On the side of an electron microscope's airlock valve, an 8 mm crank shaft stands out 34 mm and makes half a turn to open or shut the gate; this hub joins it to a radial hand lever, and 60 are needed a year. Measured from the valve's side face, the lever's centreline lies at 29.5 mm, where the shaft has a flat 0.5 mm deep and 7 mm long, and the lever ends in an M6 thread that reaches to 3.5 mm from the shaft's axis. A hinge leaf beside the shaft is 5 mm thick with its edge 5.5 mm from the axis, its screw heads rise to 9 mm and come within 10.8 mm of the axis, and the gate takes at most an estimated 640 N at a crank throw of 19 mm, so the torque stays below 12.2 N m.

The hub has to pass a hinge leaf close to the shaft and still hold a lever firmly, so its diameter grows in steps away from the valve. It is turned from 6061-T6 and anodised black. The first step is 10.5 mm across and clears the leaf's edge by 0.25 mm; it starts 0.2 mm off the valve, so it does not rub. From 5.5 mm out it is 18 mm across, which clears the screw heads by 1.8 mm. The head, from 22 to 39.5 mm, is 36 mm across and gives the lever 14 mm of M6 thread, more than two diameters. The lever's tip screws down onto the shaft's flat, so one thread holds the lever and locks the hub against turning and sliding. The 8 mm bore is blind and keeps its full width to 34.5 mm, 0.5 mm past the shaft's end. The front face has a shallow 28 mm recess.

The model, in CadQuery:

```python
"""Gate knob."""

import cadquery as cq

CRANK_D = 8

# the stepped round, as (radius, z)
knob = (
    cq.Workplane("XZ")
    .polyline([
        (0, 0.2),
        (10.5 / 2, 0.2),
        (10.5 / 2, 5.5),
        (18 / 2, 5.5),
        (18 / 2, 22),
        (36 / 2, 22),
        (36 / 2, 38),
        (33 / 2, 39.5),
        (0, 39.5),
    ])
    .close()
    .revolve(360, (0, 0, 0), (0, 1, 0))
)

# the crank's seat, with a slightly narrower end
seat = (
    cq.Workplane("XY", origin=(0, 0, 0.2))
    .circle(CRANK_D / 2)
    .extrude(34.5 - 0.2)
    .union(
        cq.Workplane("XY", origin=(0, 0, 34.5))
        .circle((CRANK_D - 0.2) / 2)
        .extrude(1)
    )
)

# the lever's hole, from the axis out through the rim
lever_hole = (
    cq.Workplane("XZ", origin=(0, 0, 29.5))
    .circle(6 / 2)
    .extrude(20)
    .rotate((0, 0, 0), (0, 0, 1), -14)
)

# the recess in the top
recess = cq.Workplane("XY", origin=(0, 0, 38.5)).circle(28 / 2).extrude(1)

result = knob.cut(seat).cut(lever_hole).cut(recess)
```
